The radiator of a generator hangs between two steel uprights. Each upright needs a foot that passes its load to the base frame. Datum: middle of the upright's back, which faces the core; y runs outward.

- Upright: a channel 244 mm wide and 40 mm deep, 6 mm thick, open outward. Its lower end is cut square.
- Frame: a cross member with a flat top from x = -85 to 85 mm and two 13.5 mm holes at x = ±70, y = 24. A weld seam runs along y = 45.
- Nothing is in the way on the core's side for 80 mm above the frame.
- Bolts go in from above, nuts from below.
- Load on each foot: 1.3 kN of weight, and in transport the same force lengthwise, 740 mm above the frame.
- Outdoors, with fan vibration; 800 a year.

Lengthwise transport load decides this part. It makes 1.3 kN x 0.74 m = 962 N m, of which the weight takes back 110 N m. Tipping about the edge of the frame's flat, the far bolt pulls about 5.4 kN, which an M12 carries easily.

The plate must pass that pull to the upright. The bolt stands 18 mm from the channel's back. If 60 mm of a 12 mm plate shares the bending, the stress is about 68 N/mm².

The outline is 260 x 59 mm. It reaches past the channel by 8 mm at each end, 15 mm behind the back and 4 mm at the toes, so the whole section can be welded down. Outward it ends at y = 44, a millimetre short of the seam's middle. The weld bead is wider than that, and the foot as drawn would rest on it and tilt. Before the foot is bolted down, the seam must be ground flush with the frame's top all along the foot. Both bolts sit inside the channel, with almost 8 mm between a head's corner and the steel.

It is S235 plate, laser-cut with its two 13.5 mm holes, and powder-coated after welding. Being symmetrical, it fits either upright.

CAD program (FreeCAD, mm):

```python
"""Upright base plate. The upright's whole section is welded to it."""

import FreeCAD as App
import Part
from FreeCAD import Vector

SIDES = (-1, 1)
UPRIGHT_FOOT_T = 12
UPRIGHT_FOOT_HALF = 130
UPRIGHT_FOOT_YS = (-15, 44)
UPRIGHT_BOLT_X = 70
UPRIGHT_BOLT_Y = 24
HOLE = {3: 3.4, 4: 4.5, 5: 5.5, 6: 6.6, 10: 11, 12: 13.5, 16: 18, 20: 22}  # ISO 273, medium, except M16, for which it has 17.5

y0, y1 = UPRIGHT_FOOT_YS
foot = Part.makeBox(2 * UPRIGHT_FOOT_HALF, y1 - y0, UPRIGHT_FOOT_T, Vector(-UPRIGHT_FOOT_HALF, y0, 0))
foot = foot.makeFillet(4, [e for e in foot.Edges if e.BoundBox.ZLength > UPRIGHT_FOOT_T / 2])

for s in SIDES:
    foot = foot.cut(Part.makeCylinder(HOLE[12] / 2, UPRIGHT_FOOT_T, Vector(s * UPRIGHT_BOLT_X, UPRIGHT_BOLT_Y, 0)))

result = foot
Part.show(result)
```
